A home robot has an infrared sensor at its back that looks for feet and for the charging dock's beacon. This part holds the sensor above the chassis plate.

- Datum: the plate's top face and the sensor's flat back. "Inboard" means away from the sensor's view.
- The plate has two M3 threads, 14 mm apart and 37 mm inboard.
- The sensor's ear is 12 mm wide and 2 mm thick, and reaches 14 mm inboard. Its top face must lie 33 mm above the plate.
- One M3 screw holds the ear from below, 10 mm inboard.
- The sensor's body is 26 mm wide. Its lead leaves upward through the top of the body, which must stay free.
- The sensor is fitted on the bench. The plate screws are then driven from above.
- It carries 6 g, the jolts of door strips and an occasional tug on the lead.
- Dry rooms; 1,500 a year.

The sensor hangs 33 mm above the plate, and both sets of screws need a clear way in. A Z of bent sheet does this with two bends. The upper arm reaches out over the ear, and the foot runs inboard, so a driver comes straight down on the plate screws.

I use 3 mm S235, laser-cut, bent and zinc-plated. The load is negligible. The thickness gives the sensor's M3 screw six turns of thread in the sheet itself, so no nut is needed.

The arm stops 0.2 mm short of the sensor's back, which leaves the lead free. The upright stands 23 mm inboard, 9 mm clear of the ear. The foot's holes are 3.4 mm, and the screw heads stay about 5 mm clear of the inner bend. The strip is 26 mm wide, like the sensor.

CAD program (CadQuery, mm):

```python
"""Beacon bracket. Holds the rear infrared sensor by its ear, over the chassis plate."""

import cadquery as cq

CLEAR = {2.2: 2.6, 2.9: 3.4, 3: 3.4, 3.5: 4, 4: 4.5, 5: 5.5, 6: 6.6, 8: 9}  # clearance holes by screw
SIDES = (-1, 1)  # left and right, seen from behind the robot
STEEL = 3
CHASSIS_Z = 30
FLOOR_Z = CHASSIS_Z + STEEL
CASTOR_H = 66
IR_R = 204
IR_SCREW_R = 194
IR_BODY = (26, 10.5, 20)
BEACON_LEG, BEACON_SCREW, BEACON_FOOT, BEACON_PITCH = 23, 37, 43, 14  # bracket of the rear infrared sensor, inward from the sensor's back


def bends(*points):
    """The edges across the strip nearest to the given (y, z) points."""
    first, second = [cq.selectors.NearestToPointSelector((0, y, z)) for y, z in points]
    return first + second


top = CASTOR_H - FLOOR_Z
back = BEACON_LEG + STEEL
bracket = (
    cq.Workplane("YZ")
    .polyline([
        (0.2, top), (BEACON_LEG, top), (BEACON_LEG, 0), (BEACON_FOOT, 0),
        (BEACON_FOOT, STEEL), (back, STEEL), (back, top + STEEL), (0.2, top + STEEL),
    ])
    .close()
    .extrude(IR_BODY[0] / 2, both=True)
)
# inside of the bends, then outside
bracket = bracket.edges("|X").edges(bends((BEACON_LEG, top), (back, STEEL))).fillet(STEEL)
bracket = bracket.edges("|X").edges(bends((back, top + STEEL), (BEACON_LEG, 0))).fillet(2 * STEEL)

result = (
    bracket
    .copyWorkplane(cq.Workplane("XY", origin=(0, 0, top + STEEL)))
    .pushPoints([(0, IR_R - IR_SCREW_R)])
    .hole(3)
    .pushPoints([(s * BEACON_PITCH / 2, BEACON_SCREW) for s in SIDES])
    .hole(CLEAR[3])
)
```
